Design the front half of a toy robot's head and body. Datum: centre line (x), floor (z), seam with the rear half (y = 0).

- It joins the rear half with 2.2 mm tapping screws from behind, at (±38, 110), (±27, 151), (±35, 88) and (±24, 34).
- Arms turn about (±35, 88) and legs about (±24, 34), on axes square to the seam. Their bores are about 7.6 mm. The arm hubs reach 5 mm in front of the seam, the leg hubs 11.
- A gearbox screws on at (±8, 27), (18.8, 107) and (-14.6, 107), 11.6 mm in front of the seam.
- A sliding plate's front face runs 14.4 mm in front of the seam. Its limb pegs, at (±23.3, 77 to 87) and (±16.2, 29 to 39), must not be pushed forward by more than 1 mm.
- Lenses fill a face and a chest window from inside.
- Three neighbours cross the seam: ear caps in 32 mm holes at the head's ends (z = 129), a crown plate in the top of the head, about 50 mm wide and reaching 23 mm in front of the seam, and the pedestal's 7.6 mm neck, which enters from below on the centre line.
- Each shoulder pivot takes 50 N sideways.
- Indoor play and parcel drops; 200,000 a year.

Everything inside this shell is fitted from behind, so every boss, post and rib points straight back from the skin. An ABS moulding then draws from a two-plate mould. ABS takes knocks and tapping screws. Walls are 1.6 mm thick.

The limb pivots double as screw bosses. Each is a 7.2 mm post with a 1.8 mm pilot, and a 4.4 mm spigot enters the rear half, so the post is held at both ends. Thin upright ribs stiffen the shoulder posts up and down only. Across them, half of the 50 N acts about 14 mm from the post's root, and the bending stress is 25 × 14 / 36 = 10 MPa, which ABS carries.

Four ribs, 0.9 mm thick, end 0.55 mm before the sliding plate, next to its pegs. They stop the pegs from backing out and don't touch the plate in normal running.

The lens windows are plain openings, since the lenses bear on the inside of the wall. Panel lines are 0.4 mm deep.

CAD program (build123d, mm):

```python
"""Front shell."""

import functools
from collections import namedtuple
from math import acos, atan2, cos, degrees, radians, sin, sqrt, tan
from build123d import *

FRONT, REAR = -1, 1
WALL = 1.6
DRAFT, PIN_DRAFT, SHUT_OFF = 1, 0.6, 3.5  # degrees: walls, bosses and bores, steel on steel
LINE_W, LINE_DEPTH = 0.8, 0.4  # panel lines, whose strokes are lines (two points) and arcs (three)
PILOT = 1.8
BOSS = 4.4
TUBE = 7.2
SPIGOT = 1
HEAD_Z, HEAD_R, HEAD_AXIS, HEAD_END, END_CONE = 129, 38, 59.3, 51.2, 3
EAR_HOLE = 16
NECK = [(33, 86, 0), (33, 106, 0)]
NECK_NOTCH = [(28, 95, 0), (35.4, 95, 0), (35.4, 102, 0), (28, 102, 0)]
NECK_DEPTH = {FRONT: 17.6, REAR: 19}
VISOR = [(0, 115, 55), (36.8, 123.2, 0.5), (37.8, 132, 40), (37.2, 140.6, 0.5), (27, 146.8, 0.5), (22.2, 141.4, 0.5), (0, 143.2, 200)]
LENS_GAP = 0.12
CROWN = [(-23.8, -23, 6), (23.8, -23, 6), (25.2, 0, 0), (24.5, 11, 6), (-24.5, 11, 6), (-25.2, 0, 0)]  # in plan: x, y
TEMPLE_X = 40
BROW_END = 155.4
BROW_LINES = [((-23.7, 147.6), (0, 149.4), (23.7, 147.6)), *[((s * 23.7, 147.6), (s * 32, 152.4), (s * TEMPLE_X, BROW_END)) for s in (1, -1)]]
JAW_LINES = [((-19.8, 106), (0, 101.6), (19.8, 106)), *[((s * 18.3, 118.4), (s * 20.9, 107), (s * 22.6, 98.6)) for s in (1, -1)]]
HEAD_SCREWS, HEAD_MATE = [(s * x, z) for x, z in ((38, 110), (27, 151)) for s in (1, -1)], -6
TORSO_TOP = 94
CHEST = [(33, 35, 3), (40, 44, 3), (38.6, 78, 6), (35, TORSO_TOP, 4), (20, 96.5, 20)]
CHEST_FRONT, CHEST_R, CHEST_AXIS, CHEST_Z = 32.5, 62, 70, 61  # the chest's face is an ellipsoid
PACK = [(12, 26, 10), (28, 30, 3), (40, 41, 2), (40, 46, 2), (38.5, 78, 4), (35.5, TORSO_TOP, 3)]  # the back
BACK, PACK_FOLD, PACK_SLOPE = 31, 38, 35
PELVIS = [(9, 17.2, 15), (18, 21, 10), (30, 26, 6), (30, 46, 2)]
PELVIS_DEPTH = {FRONT: 27, REAR: 24}
CHEST_LENS = [(0, 49.6, 200), (20.4, 50.9, 1.5), (27.7, 62.6, 1.5), (21.4, 78.6, 1.5), (0, 79.4, 300)]
COLLAR_LINES = [((-16.6, 89), (16.6, 89)), *[((s * 16.6, 89), (s * 16.6, 92.4)) for s in (1, -1)]]
WAIST_BAND, WAIST_W = [(26, 62, 0), (35, 66.3, 5), (42, 65.5, 0)], 2.6
BELT_LINES = [((-14.5, 27.3), (0, 24.5), (14.5, 27.3)), *[((s * 13.4, 26), (s * 11, 21.6)) for s in (1, -1)]]
BELLY_HOLES, BELLY_D, BELLY_RIM = [(s * x, z) for x, z in ((6, 42.6), (18, 43.6)) for s in (1, -1)], 4.4, 5.6
SHOULDER_X, SHOULDER_Z, SHOULDER_R, SHOULDER_DEPTH = 35, 88, 10.3, 18
HIP_X, HIP_Z, HIP_R, HIP_DEPTH, HIP_MATE = 24, 34, 11, 24, -6
SIDE_PLAY = 0.3
HIP_WINDOW = [(13.6, 10, 0), (47, 10, 0), (47, 46, 0), (13.6, 46, 0)]  # its top edge stops a leg that is forced up
ARMPIT, ARMPIT_DEPTH = [(33, 64, 0), (45, 64, 0), (45, 78, 0), (38, 86, 0), (33, 86, 0)], 10.4  # room for the lowered arm, cut square through the walls
HUB_DEPTH = 5
THIGH_DEPTH = 14
CONE_TOP = 15
CONE_HUB = 7.6
CASE_DEPTH = 11.6
NOSE_Z = 19.4
MOUNTS = [(8, 27), (-8, 27), (18.8, 107), (-14.6, 107)]
SLIDER_Y = -12
SLIDER_T = 2.4
GUIDE_TOP = SLIDER_Y - SLIDER_T - 0.25
SLIDER_RIBS, SLIDER_RIB_T, SLIDER_RIB_Y = [(25.8, 75, TORSO_TOP), (18.3, 24, 40)], 0.9, GUIDE_TOP - 0.3


def both(half):
    """A symmetric outline from its right half, given from the bottom up."""
    return half + [(-x, z, r) for x, z, r in reversed(half) if x]


def flipped(corners):
    return [(-x, z, r) for x, z, r in reversed(corners)]


def rect(x0, x1, z0, z1, r=0):
    return [(x0, z0, r), (x1, z0, r), (x1, z1, r), (x0, z1, r)]


def turned(corners, angle, origin=(0, 0)):
    c, s = cos(radians(angle)), sin(radians(angle))
    return [(origin[0] + x * c - z * s, origin[1] + x * s + z * c, r) for x, z, r in corners]


def bends(corners, closed=True):
    """Each corner with the directions into and out of it, and the angle between them."""
    points = [Vector(x, z) for x, z, _ in corners]
    ways = [(b - a).normalized() for a, b in zip(points, points[1:] + points[:1])]
    if not closed:
        ways = ways[:-1] + [ways[-2]]
    for p, a, b, corner in zip(points, [ways[-1] if closed else ways[0]] + ways, ways, corners):
        yield p, a, b, atan2(a.cross(b).Z, a.dot(b)), corner[2]


def inset(corners, by, closed=True):
    """The outline moved inward."""
    moved = []
    for p, a, b, turn, r in bends(corners, closed):
        q = p + Vector(-a.Y - b.Y, a.X + b.X) * (by / (1 + a.dot(b)))
        moved.append((q.X, q.Y, r and max(r - by * (1 if turn > 0 else -1), 0.4)))
    return moved


def stripe(path, width):
    """The outline of a line of that width along a path."""
    return inset(path, -width / 2, False) + inset(path, width / 2, False)[::-1]


def spans(corners):
    """The lines and arcs round an outline, as control points with weights."""
    knees = list(bends(corners))
    runs = [r * tan(abs(turn) / 2) for *_, turn, r in knees]
    fits = [min(1, ((knees[k - 1][0] - knees[k][0]).length - 0.2) / max(runs[k - 1] + runs[k], 0.01)) for k in range(len(knees))]
    runs = [run * min(fits[k], fits[(k + 1) % len(knees)]) for k, run in enumerate(runs)]
    out = []
    for k, (p, a, b, turn, _) in enumerate(knees):
        out.append([(knees[k - 1][0] + a * runs[k - 1], 1), (p - a * runs[k], 1)])
        if runs[k]:
            out.append([(p - a * runs[k], 1), (p, cos(turn / 2)), (p + b * runs[k], 1)])
    return out


def face(corners):
    edges = [Edge.make_line(s[0][0], s[1][0]) if len(s) == 2 else Edge.make_tangent_arc(s[0][0], s[1][0] - s[0][0], s[2][0]) for s in spans(corners)]
    flat = Face(Wire(edges))
    return flat if flat.normal_at().Z > 0 else -flat


def block(corners, y0, y1, taper=DRAFT):
    """An outline extruded from y0 to y1; it narrows on the way."""
    if taper < 0:
        return block(inset(corners, abs(y1 - y0) * tan(radians(taper))), y1, y0, -taper)
    way = Vector(0, 0, abs(y1 - y0))
    body = Plane.XZ * (Solid.extrude_taper(face(corners), way, taper) if taper else Solid.extrude(face(corners), way))
    return Pos(0, y0, 0) * (body.mirror(Plane.XZ) if y1 > y0 else body)


def rod(start, way, d, length, taper=0):
    plane = Plane(start, z_dir=way)
    return Solid.make_cone(d / 2, d / 2 - length * tan(radians(taper)), length, plane) if taper else Solid.make_cylinder(d / 2, length, plane)


def post(at, d, y0, y1, taper=PIN_DRAFT):
    """A round along y, of diameter d at y0; it narrows toward y1, or widens if the taper is negative."""
    return rod((at[0], y0, at[1]), (0, y1 - y0, 0), d, abs(y1 - y0), taper)


def upright(x, d, z0, z1):
    return rod((x, 0, z0), (0, 0, 1), d, z1 - z0)


def pad(corners, depth, edge, side, wall=0, full=1.5):
    """A cushion that rises from the parting to a flat top at depth, drawn in by edge (x, z) or (x, bottom, top); the higher full, the squarer. With wall: the room inside it."""
    corners, depth = inset(corners, wall), depth - wall
    xs, zs, _ = zip(*corners)
    middle, half = Vector(min(xs) + max(xs), min(zs) + max(zs)) / 2, Vector(max(xs) - min(xs), max(zs) - min(zs)) / 2
    lean = depth * tan(radians(SHUT_OFF))
    wide, low, high = (max(e - wall, lean + 0.5) for e in (edge[0], edge[1], edge[-1]))
    rows = [(0, 0, 0, 1, 0), (lean, lean, depth, full, 0), (wide, (low + high) / 2, depth, 1, (low - high) / 2)]
    place = lambda p, row: (p.X - (p.X - middle.X) * row[0] / half.X, side * row[2], p.Y - (p.Y - middle.Y) * row[1] / half.Y + row[4])
    ring = spans(corners)
    sides = [Face.make_bezier_surface([[place(p, row) for p, _ in s] for row in rows], [[w * row[3] for _, w in s] for row in rows]) for s in ring]
    ends = [Face(Wire([Edge.make_bezier(*[place(p, row) for p, _ in s], weights=[w for _, w in s]) for s in ring])) for row in rows[::2]]
    return Solid(Shell(sides + ends))


def dome(at, r, depth, rise, side, wall=0):
    """A round lobe on the parting, whose last rise is domed."""
    r, depth, rise = r - wall, depth - wall, max(rise - wall, 0.5)
    waist = r - (depth - rise) * tan(radians(1.5))
    with BuildLine() as section:
        Polyline((0, depth), (0, 0), (r, 0), (waist, depth - rise))
        Bezier((waist, depth - rise), (waist - rise * tan(radians(1.5)), depth), (0, depth), weights=[1, 0.75, 1])
    body = Solid.revolve(Face(section.wire()), 360, Axis.Y).rotate(Axis.Y, 97)
    return Pos(at[0], 0, at[1]) * (body if side > 0 else body.mirror(Plane.XZ))


def union(first, *rest):
    return first.fuse(*rest).solid()


def beyond(side, y=0):
    """All that lies on that side of y."""
    return Solid.make_box(500, 100, 500, Plane((-250, y if side > 0 else y - 100, -150)))


Form = namedtuple("Form", "side skin room inside cored outside")


def screw_boss(at, mate, root, floor, d=BOSS):
    """The front half of a screwed joint: a boss from root whose spigot enters the rear half's tube at mate, and its pilot hole."""
    top = mate + SPIGOT
    boss = [post(at, BOSS, top, root, -PIN_DRAFT)] if d == BOSS else [post(at, d, mate, root, -PIN_DRAFT), post(at, BOSS, top, mate - 1, 0)]
    return boss, [post(at, PILOT, top + 0.2, floor)]


def gather(lists, found):
    for into, more in zip(lists, found):
        into += more


@functools.cache
def head(side, wall=0):
    with BuildSketch(Plane.XZ) as section:
        Ellipse(HEAD_AXIS - wall, HEAD_R - wall)
        ends = [(HEAD_END - min(wall, WALL) + (EAR_HOLE - r) * tan(radians(END_CONE)), r, 0) for r in (0, 2 * HEAD_R)]
        add(face(both(ends)), mode=Mode.INTERSECT)
    return Pos(0, 0, HEAD_Z) * Solid.revolve(section.sketch.face(), 180, Axis((0, 0, 0), (-side, 0, 0)))


def head_depth(x, z, wall=0):
    return sqrt((HEAD_R - wall) ** 2 * (1 - (x / (HEAD_AXIS - wall)) ** 2) - (z - HEAD_Z) ** 2)


@functools.cache
def chest_ball(wall=0):
    with BuildSketch() as section:
        Ellipse(CHEST_AXIS - wall, CHEST_R - wall)
        Rectangle(100, CHEST_R, align=(Align.CENTER, Align.MIN), mode=Mode.INTERSECT)
    return Pos(0, CHEST_R - CHEST_FRONT, CHEST_Z) * Solid.revolve(section.sketch.face(), 360, Axis.X)


def folded(body, wall=0):
    """The body less what stands behind the sloping foot of the back."""
    fold = Plane((0, BACK, PACK_FOLD), z_dir=(0, cos(radians(PACK_SLOPE)), -sin(radians(PACK_SLOPE))))
    return body.split(fold.offset(-wall), Keep.BOTTOM).solid()


@functools.cache
def torso(side, wall=0):
    if side == FRONT:
        return (pad(both(CHEST), CHEST_FRONT + 1.5, (20, 13, 5), side, wall, 1.1) & chest_ball(wall)).solid()
    return folded(pad(both(PACK), BACK, (6.5, 5.5), side, wall, 2.6), wall)


@functools.cache
def pelvis(side, wall=0):
    return pad(both(PELVIS), PELVIS_DEPTH[side], (27, 21, 3), side, wall, 1.25)


def trunk(side, wall=0):
    lobes = [dome((s * SHOULDER_X, SHOULDER_Z), SHOULDER_R, SHOULDER_DEPTH, 9.5, side, wall) for s in (1, -1)]
    lobes += [dome((s * HIP_X, HIP_Z), HIP_R, HIP_DEPTH, 8, side, wall) for s in (1, -1)]
    return [torso(side, wall), head(side, wall), pad(both(NECK), NECK_DEPTH[side], (19, 2), side, wall, 0.8), pelvis(side, wall), *lobes]


def crown_prism(by=0):
    """The crown plate's outline, upright."""
    return Solid.extrude(Plane.XY.offset(HEAD_Z + 20) * face(inset(CROWN, by)), (0, 0, 25))


def openings(side):
    """Where limbs, ears, crown and pedestal pass the seam."""
    found = [(crown_prism() & head(side, -0.6)).solid(), upright(0, CONE_HUB + 1.4, CONE_TOP, NOSE_Z + 2)]
    for s, lay in ((1, list), (-1, flipped)):
        found += [block(lay(HIP_WINDOW), 0, side * (THIGH_DEPTH + SIDE_PLAY), SHUT_OFF), block(lay(ARMPIT), 0, side * ARMPIT_DEPTH, SHUT_OFF)]
        found += [post((s * SHOULDER_X, SHOULDER_Z), 2 * SHOULDER_R + 1.8, 0, side * (HUB_DEPTH + SIDE_PLAY), SHUT_OFF), block(lay(NECK_NOTCH), 0, side * (HUB_DEPTH - 0.2), SHUT_OFF)]
        found += [rod((s * (HEAD_END - 4), 0, HEAD_Z), (s, 0, 0), 2 * EAR_HOLE, 6)]
    return found


def on_skin(skin, side, at):
    """The point of the skin over a place (x, z), and its normal."""
    return max(skin.find_intersection_points(Axis((at.X, 0, at.Y), (0, 1, 0))), key=lambda hit: side * hit[0].Y)


def grooves(strokes, skin, side):
    """V-shaped lines that follow the skin, mitred where two strokes meet."""
    paths = [Edge.make_line(*stroke) if len(stroke) == 2 else Edge.make_three_point_arc(*stroke) for stroke in strokes]
    ends = [(path @ t, path % t * (1 - 2 * t)) for path in paths for t in (0, 1)]

    def section(path, t):
        at, aside = path @ t, (path % t).cross(Vector(0, 0, 1))
        mitre = sum((way for end, way in ends if (end - at).length < 0.01), Vector())
        if abs(mitre.dot(aside)) > 0.01:
            aside = mitre / mitre.dot(aside)
        middle, normal = on_skin(skin, side, at)
        root = middle - Vector(0, side * LINE_DEPTH / max(abs(normal.Y), 0.5), 0)
        return Wire.make_polygon([root, *(root + (on_skin(skin, side, at + aside * k * LINE_W / 2)[0] - root) * 1.5 for k in (1, -1))])

    return [Solid.make_loft([section(path, k / steps) for k in range(steps + 1)]) for path in paths for steps in [8 if path.length > 10 else 2]]


def temple_lines(side, z):
    """Grooves round the head, from the seam down to the height z."""
    r = HEAD_R * sqrt(1 - (TEMPLE_X / HEAD_AXIS) ** 2)
    slope = degrees(atan2(TEMPLE_X / HEAD_AXIS**2, r / HEAD_R**2))
    vee = turned([(0, -LINE_DEPTH - 0.05, 0), (LINE_W, LINE_DEPTH, 0), (-LINE_W, LINE_DEPTH, 0)], -slope, (TEMPLE_X, HEAD_Z + r))
    axis = Axis((0, 0, HEAD_Z), (-side, 0, 0))
    return [Solid.revolve(Plane.XZ * face(lay(vee)), degrees(acos((z - HEAD_Z) / r)) + 1.5, axis) for lay in (list, flipped)]


def shoulder_ribs(side):
    """Upright ribs that tie each shoulder post to its lobe; their ends stop the arm's hub when it is pushed along its pivot."""
    return [block(rect(s * SHOULDER_X - 0.5, s * SHOULDER_X + 0.5, SHOULDER_Z - 9.3, SHOULDER_Z + 9.3), side * (HUB_DEPTH + SIDE_PLAY), side * BACK, -PIN_DRAFT) for s in (1, -1)]


def slider_ribs():
    return [block(rect(s * x - SLIDER_RIB_T / 2, s * x + SLIDER_RIB_T / 2, z0, z1), SLIDER_RIB_Y, -CHEST_FRONT, -PIN_DRAFT) for x, z0, z1 in SLIDER_RIBS for s in (1, -1)]


@functools.cache
def front_shell_form():
    inside, cored = shoulder_ribs(FRONT) + slider_ribs(), []
    for at in HEAD_SCREWS:
        gather((inside, cored), screw_boss(at, HEAD_MATE, -HEAD_R, 0.8 - head_depth(*at, WALL)))
    for s in (1, -1):
        gather((inside, cored), screw_boss((s * SHOULDER_X, SHOULDER_Z), 0, -SHOULDER_DEPTH, WALL + 0.6 - SHOULDER_DEPTH, TUBE))
        gather((inside, cored), screw_boss((s * HIP_X, HIP_Z), HIP_MATE, -HIP_DEPTH - 2, WALL - HIP_DEPTH, TUBE))
    for at, floor in zip(MOUNTS, (-22.5, -22.5, -24.5, -25.5)):
        gather((inside, cored), screw_boss(at, -CASE_DEPTH, -HEAD_R, floor))
    outside = [block(inset(both(VISOR), -LENS_GAP), -18, -42, -PIN_DRAFT), block(inset(both(CHEST_LENS), -LENS_GAP), -24, -36, -PIN_DRAFT)]
    outside += [post(at, BELLY_D, -24, -34, -DRAFT) for at in BELLY_HOLES]
    outside += [post(at, BELLY_RIM, -26, -34, -DRAFT).cut(chest_ball(LINE_DEPTH)).solid() for at in BELLY_HOLES] + temple_lines(FRONT, BROW_END)
    outside += grooves(BROW_LINES + JAW_LINES, head(FRONT), FRONT) + grooves(COLLAR_LINES, torso(FRONT), FRONT) + grooves(BELT_LINES, pelvis(FRONT), FRONT)
    outside += [band for path in (WAIST_BAND, flipped(WAIST_BAND)) for band in block(stripe(path, WAIST_W), -2, -42, 0).cut(torso(FRONT, LINE_DEPTH)).solids()]
    return Form(FRONT, union(*trunk(FRONT)), union(*trunk(FRONT, WALL), *openings(FRONT)), inside, cored, outside)


form = front_shell_form()

with BuildPart() as shell:
    add(form.skin)
    add(form.room.cut(*form.inside).solids(), mode=Mode.SUBTRACT)
    if proud := [s for boss in form.inside for s in boss.cut(beyond(form.side)).solids()]:
        add(proud)
    add(form.cored + form.outside, mode=Mode.SUBTRACT)

result = shell.part
```
